- Job: let a screw clamp a power module to its heat sink without loading the plastic housing, and hold that housing down.
- Screw: M5 or M6 through a 6.4 mm hole, 5 N m, up to 5 kN.
- Below: a half-hard copper base, its top 3.1 mm above the sink, with a 6.4 mm hole on the same axis. Keep the pressure on it under 120 MPa.
- Around: the housing's plastic floor, from 3.2 to 6 mm above the sink, moulded round this part. The recess over it is 14 mm wide.
- The 0.1 mm between plastic and base is for adhesive and must stay open.
- Heat: base up to 85 °C for years, so plastic under load would creep.
- Quantity: 100,000 a year.

Only metal may stand between screw head and base, so this is a steel tube with a head, 3.4 mm long in all. Cold heading makes such a shape quickly and with little waste, and nothing in it is undercut. Nickel plating protects it.

The body is 10.4 mm in diameter round a 6.4 mm bore. Its foot therefore has 53 mm², and 5 kN presses the copper at 95 MPa.

The foot ends 0.1 mm below the plastic and so keeps the adhesive gap open. The head, 11.6 mm in diameter and 1.5 mm thick, overlaps the plastic by 0.6 mm all round and holds the housing down. Its top stands 0.5 mm above the plastic floor, so the screw's head bears on steel alone.

A bare M5 screw would bear on too little of it. The mouth is 7.4 mm wide and an M5 socket head 8.5 mm, which leaves 14 mm², and 5 kN would press this soft steel at about 360 MPa. So an M5 screw must have a socket head and a hardened steel washer under it, 10 mm across and 1 mm thick: that bears on 35 mm², at about 140 MPa. Both are fitted when the module is mounted, so its mounting instructions must name them.

A 0.5 mm chamfer at the mouth leads the screw in, and the head's rim is broken by 0.2 mm.

The model, in build123d:

```python
"""Bush. Its foot carries the fixing screw's load to the base, and its head holds the housing down."""

from build123d import *

FIXING_D = 6.4
BASE_T = 3
BOW = 0.1
BASE_Z = BASE_T + BOW  # its top, at the screws
BUSH_HEAD_D, BUSH_TOP, BUSH_EDGE, BUSH_MOUTH = 11.6, 6.5, 0.2, 0.5  # an M5 screw needs a hardened 10 mm washer over this mouth
BUSH_HEAD_T, BUSH_BODY_D = 1.5, 10.4  # its foot puts the screw's 5 kN on 53 mm2 of the base


def bush_outside():
    """Radius and height along the bush, from the foot's rim to the mouth."""
    under_head = BUSH_TOP - BUSH_HEAD_T
    return [(BUSH_BODY_D / 2, BASE_Z), (BUSH_BODY_D / 2, under_head), (BUSH_HEAD_D / 2, under_head),
            (BUSH_HEAD_D / 2, BUSH_TOP - BUSH_EDGE), (BUSH_HEAD_D / 2 - BUSH_EDGE, BUSH_TOP),
            (FIXING_D / 2 + BUSH_MOUTH, BUSH_TOP), (FIXING_D / 2, BUSH_TOP - BUSH_MOUTH)]


with BuildPart() as bush:
    with BuildSketch(Plane.XZ):
        Polygon((FIXING_D / 2, BASE_Z), *bush_outside(), align=None)
    revolve()

result = bush.part
```
